I need the dry container for a pool robot's motor, cells and board. They hang from a lid and enter from above. It must stay tight at 2 m depth, 0.2 bar.

Datum is the motor's axis, at the lid's face. The housing drops into a well whose plan is a taut line round three circles: radius 20.5 mm at (0, 0) and 15.5 mm at (34, ±16), at the tightest place 14 mm down. Above 3.8 mm down it may spread 9 mm further for the lid, and a flange must press there on the rim of the filter tray's collar, which lines the well, so that no dirt passes round the housing; what stays 1.8 mm outside the line may reach 11 mm down. The robot's belly is 87 mm down. On the axis the contents reach 80.5 mm down, elsewhere 76.4 mm, and over the socket and tether, beyond x = 14.7 and y = 10.5, only 70.8 mm.

From below, the user presses a button on the axis. Its rubber membrane needs a 14 mm opening and a 20 mm seat; a ring of 21.9 mm is welded in over it. A charge socket with an 8 mm body sits at (37, 19.5), recessed about 5 mm, with its plug's tether held at (19, 14.5) and room for a fingertip.

50,000 a year.

A deep cup with one open end leaves one long seal. ABS moulds accurately and welds well, which the button's ring needs.

The plan follows the well, with radii of 20 and 15 mm, and narrows downward by 0.6 degrees for the mould. Walls are 2.4 mm and the floor 2.5 mm. The widest flat side is 37 mm, so 0.2 bar stresses it by 0.75 × 0.02 × (37 / 2.4)² = 3.6 MPa.

At the top a flange spreads 4.2 mm. It has a gasket groove 2.8 mm wide and 2 mm deep, and seven screw bosses outside the groove, so no screw hole can leak inward. The plastic is fed through the floor, far from the groove.

The floor has the 14 mm button opening, widened outside for the finger, and a collar inside for the ring. Round the collar's top runs a ridge 0.4 mm high, which melts first in the ultrasonic weld; between two flat faces the weld would be weak and uneven. A pocket 5.5 mm deep holds the socket, a post for the tether and a finger scoop. The floor steps up over it and stays 2.5 mm thick. A pocket drawn closely round these three would leave up to 4.8 mm of plastic toward the long outer wall, twice the wall, which would sink and cool slowly. So the pocket is widened there until 2.8 to 3 mm is left. Where the sides of the step run into the outer wall, knots of up to about 5.4 mm remain; a sink mark there lies hidden in the well, far from the gasket.

The part in build123d (millimetres):

```python
"""Pod housing. The origin is on the motor's axis, 99 mm below the lid's face; z points up."""

from functools import cache
from math import acos, atan2, cos, degrees, hypot, radians, sin, tan
from build123d import *

WALL = 2.5
DRAFT = 1
FINE_DRAFT = 0.6
CORNER_R, ROOT_R = 1.2, 0.6  # inside corners between walls, and at the roots of ribs and bosses
PILOT = {2.9: 2.3, 3.5: 2.8, 4.2: 3.4, 4.8: 3.9}  # cored holes for tapping screws
POD = [(0, 0, 20), (34, -16, 15), (34, 16, 15)]  # nose and corners of its plan at the top: x, y, radius
POD_Z, POD_FLANGE_T = (14, 99), 3.8
GASKET = (-0.5, 1.3, 2.5, 2)  # inner and outer offset, free height, depth of its groove
BUTTON, BUTTON_D, JACK, JACK_Z = (0, 0), 14, (37, 19.5), 19.5
PLUG_ANCHOR, ANCHOR_POST, FINGER_SCOOP = (19, 14.5), (5.8, 1.5), (26, 3)  # the post limits the squeeze of the tether's eye


def lean(height, draft=DRAFT):
    return abs(height) * tan(radians(draft))


def polar(r, angle, at=(0, 0)):
    return at[0] + r * cos(radians(angle)), at[1] + r * sin(radians(angle))


def heading(start, end):
    return degrees(atan2(end[1] - start[1], end[0] - start[0]))


def outline(points, plane=Plane.XY):
    """A polygon; a third number rounds that corner."""
    with BuildSketch(plane) as sketch:
        Polygon(*[p[:2] for p in points], align=None)
        for u, v, *radius in points:
            if radius and radius[0]:
                fillet(sketch.vertices().sort_by_distance((u, v, 0))[0], radius[0])
    return sketch.sketch


def belt(circles, grow=0):
    """The outline of a taut belt round circles (x, y, radius), listed anticlockwise."""
    pairs = list(zip(circles, circles[1:] + circles[:1]))
    normals = [heading(a, b) - degrees(acos((a[2] - b[2]) / hypot(b[0] - a[0], b[1] - a[1]))) for a, b in pairs]
    with BuildSketch() as sketch:
        with BuildLine():
            for (a, b), before, after in zip(pairs, normals[-1:] + normals, normals):
                ThreePointArc(*[polar(a[2] + grow, before + (after - before) % 360 * k / 2, a) for k in range(3)])
                Line(polar(a[2] + grow, after, a), polar(b[2] + grow, after, b))
        make_face()
    return sketch.sketch


def turned(points, mode=Mode.ADD, plane=Plane.XY):
    """Revolves a half section (radius, height) about the plane's normal."""
    section = outline(points, Plane(plane.origin, plane.x_dir, -plane.y_dir))
    revolve(section, Axis(plane.origin, plane.z_dir), mode=mode)


def pegs(spots, d, z0, z1, draft=DRAFT, mode=Mode.ADD, plane=Plane.XY):
    """Round bosses or cored holes: d across at z0, narrowing toward z1."""
    radii = [d / 2, d / 2 - lean(z1 - z0, draft)][::1 if z1 > z0 else -1]
    with Locations(*[plane.location * Pos(x, y, (z0 + z1) / 2) for x, y in spots]):
        if draft:
            Cone(*radii, abs(z1 - z0), mode=mode)
        else:
            Cylinder(d / 2, abs(z1 - z0), mode=mode)


def pilots(spots, screw, mouth, end, mode=Mode.SUBTRACT, plane=Plane.XY):
    """Cored holes for tapping screws, a little wider at the mouth."""
    pegs(spots, PILOT[screw] + 0.1, mouth, end, FINE_DRAFT, mode, plane)


def tapered(sketch, z0, z1, draft=DRAFT, plane=Plane.XY):
    """The sketch at height z0, extruded to z1 and narrowing on the way."""
    with BuildPart() as prism:
        extrude(sketch, abs(z1 - z0), dir=(0, 0, 1), taper=draft)
    return plane.location * Pos(0, 0, z0) * (prism.part if z1 > z0 else prism.part.mirror(Plane.XY))


def drafted(sketch, z0, z1, draft=DRAFT, mode=Mode.ADD, plane=Plane.XY):
    add(tapered(sketch, z0, z1, draft, plane), mode=mode)


def level(builder, z):
    """The edges that lie flat at height z."""
    return builder.edges().filter_by(lambda edge: all(abs((edge @ k).Z - z) < 0.001 for k in (0, 0.5, 1)))


def corners(builder, room=False, least=35):
    """The sharp inside corners of a piece, or the edges of a room that will leave such corners once it is cut away."""
    beside = {}
    for face in builder.faces():
        for edge in face.edges():
            beside.setdefault(edge, []).append(face)
    normals = {edge: [face.normal_at(edge @ 0.5) for face in faces] for edge, faces in beside.items() if len(faces) == 2}
    return ShapeList(edge for edge, (a, b) in normals.items() if a.get_angle(b) > least and (a.cross(b).dot(edge % 0.5) > 0) == room)


LID_SCREWS = [polar(POD[k][2] + 5.8, a, POD[k]) for k, a in ((0, 180), (0, 104), (0, -104), (1, -104), (1, -12), (2, 12), (2, 104))]


def socket_pocket(grow):
    """The recess for the socket, the eye of its plug and a fingertip, widened toward the long outer wall to keep that wall thin."""
    return belt([(*JACK, 6.8), (*polar(2.8, 100, POD[2]), 8.5), (*polar(5.8, 135, PLUG_ANCHOR), 3), (*PLUG_ANCHOR, 7), (*FINGER_SCOOP, 7.5)], grow)


@cache
def pod_room():
    foot, top = POD_Z
    with BuildPart() as room:
        drafted(belt(POD, -2.4), top, foot + WALL, FINE_DRAFT)
        with BuildPart(mode=Mode.SUBTRACT) as step:  # over the socket's pocket; it runs on into the wall
            drafted(belt([(*polar(5, 55, JACK), 6.8), (*polar(8, 100, PLUG_ANCHOR), 6), (*PLUG_ANCHOR, 7), (*FINGER_SCOOP, 7.5)], 2.4), foot, JACK_Z + WALL)
            fillet(level(step, JACK_Z + WALL), WALL)
        fillet(corners(room, True) - level(room, top), CORNER_R)
        pegs([JACK], 12, JACK_Z, JACK_Z + 7, mode=Mode.SUBTRACT)
        pegs([PLUG_ANCHOR], 6.4, JACK_Z, JACK_Z + 6.6, mode=Mode.SUBTRACT)
        floor = foot + WALL
        collar = [(10, foot), (14, foot), (14, floor), (12.9, floor, ROOT_R), (12.8, foot + 6),
                  (12.2, foot + 6), (11.8, foot + 6.4), (11.4, foot + 6),  # the ridge that melts first in the ring's weld
                  (11.05, foot + 6), (11.02, floor, ROOT_R), (10, floor)]
        turned(collar, Mode.SUBTRACT, Plane((*BUTTON, 0)))
    return room.part


@cache
def make_pod_housing():
    foot, top = POD_Z
    with BuildPart() as housing:
        drafted(belt(POD), top, foot, FINE_DRAFT)
        fillet(housing.edges().group_by(Axis.Z)[0], 2.5)
        drafted(belt(POD, 4.2), top, top - POD_FLANGE_T)
        fillet(housing.edges(Select.NEW).group_by(Axis.Z)[0], ROOT_R)  # within the play of the tray's collar
        pegs(LID_SCREWS, 6.6, top, top - 9)
        pilots(LID_SCREWS, 2.9, top, top - 9)
        extrude(Plane.XY.offset(top) * (belt(POD, GASKET[1] + 0.5) - belt(POD, GASKET[0] - 0.5)), GASKET[3], dir=(0, 0, -1), mode=Mode.SUBTRACT)
        add(pod_room(), mode=Mode.SUBTRACT)
        with BuildPart(mode=Mode.SUBTRACT) as pocket:
            drafted(socket_pocket(0), foot - 0.5, JACK_Z)
            fillet(level(pocket, JACK_Z), ROOT_R)
        pegs([JACK], 8.25, JACK_Z, JACK_Z + 7, FINE_DRAFT, Mode.SUBTRACT)
        pegs([PLUG_ANCHOR], ANCHOR_POST[0], JACK_Z, JACK_Z - ANCHOR_POST[1])
        pilots([PLUG_ANCHOR], 2.9, JACK_Z - ANCHOR_POST[1], JACK_Z + 4.8)
        turned([(0, foot), (BUTTON_D / 2 + 5, foot), (BUTTON_D / 2, foot + 1.1), (BUTTON_D / 2, foot + WALL), (0, foot + WALL)], Mode.SUBTRACT, Plane((*BUTTON, 0)))
    return housing.part


result = make_pod_housing()
```
